The robot's running gear hangs on two upright frame plates, each 12 mm thick, with inner faces 300 mm apart. Near each end of the frame we need a tie that keeps their upper edges parallel.

Heights are from the axle line. The frame plates' top edges are at 177, and the chassis floor lies on them. Each plate has two 6.6 mm holes, at 122 and 157, 6 mm in from its end edge. An axle tube of 190 mm diameter crosses below, its axis 10 mm beyond that end edge. It is 300 mm long, and is screwed between the same inner faces.

When the robot turns on rubber, a corner is pushed sideways with about 800 N, either way. Nothing may stand above the top edges or past the end edge. Two a year, for indoor use on wet floors.

The tie has to fill a 300 mm gap, take 800 N along its length and stay clear of the axle tube. A flat bar does this: 300 x 70 x 12 mm in 6061-T6, sawn, milled to length and drilled in a jig.

Its top lies level with the frame plates at 177, so its lower edge is at 107. The axle tube reaches 95, which leaves 12 mm.

The screws come through the frame plates into the bar's ends, so each end has two M6 threads, 15 mm deep, in the middle of the thickness. That leaves 3 mm of metal on either side of the thread. Two screws 35 mm apart also resist the frame leaning over, which one could not.

Stress is no concern: 800 / (70 × 12) = 1 MPa. The ends matter more. The axle tubes set the plates' distance and squareness, and a bar that is longer or shorter than they are bends the upper edges out or in. A saw cut can be some tenths of a millimetre out, so both ends are milled square, to 300 ± 0.1 mm.

The model, in FreeCAD:

```python
"""Cross plate, built lying flat: x across the robot, y up from the axle line, z through its thickness."""

import FreeCAD as App
import Part
from FreeCAD import Vector

AXLE_Z = 150
FRAME_IN = 150
FRAME_PLATE, CROSS_PLATE_HEIGHT = 12, 70
UNDERSIDE = 327
PITCH = {3: 0.5, 4: 0.7, 5: 0.8, 6: 1, 8: 1.25, 10: 1.5, 12: 1.5, 16: 1.5, 20: 1.5, 25: 1.5}  # M12 to M25 are gland threads
X = Vector(1, 0, 0)


def tapped(place, way, m, depth):
    """The cutter of a blind tapped hole from place along way: it stands at its major diameter and ends in the drill's point."""
    core = m - PITCH[m]
    runout = 2 * PITCH[m]
    thread = Part.makeCylinder(m / 2, depth, place, way)
    drilled = Part.makeCylinder(core / 2, runout, place + way * depth, way)
    tip = Part.makeCone(core / 2, 0, 0.3 * core, place + way * (depth + runout), way)
    return thread.multiFuse([drilled, tip])


FRAME_TOP = UNDERSIDE - AXLE_Z
CROSS_PLATE_SCREWS = (FRAME_TOP - 55, FRAME_TOP - 20)

plate = Part.makeBox(2 * FRAME_IN, CROSS_PLATE_HEIGHT, FRAME_PLATE, Vector(-FRAME_IN, FRAME_TOP - CROSS_PLATE_HEIGHT, 0))
for way in (-1, 1):
    for y in CROSS_PLATE_SCREWS:
        plate = plate.cut(tapped(Vector(way * FRAME_IN, y, FRAME_PLATE / 2), X * -way, 6, 15))

result = plate.removeSplitter()
Part.show(result)
```
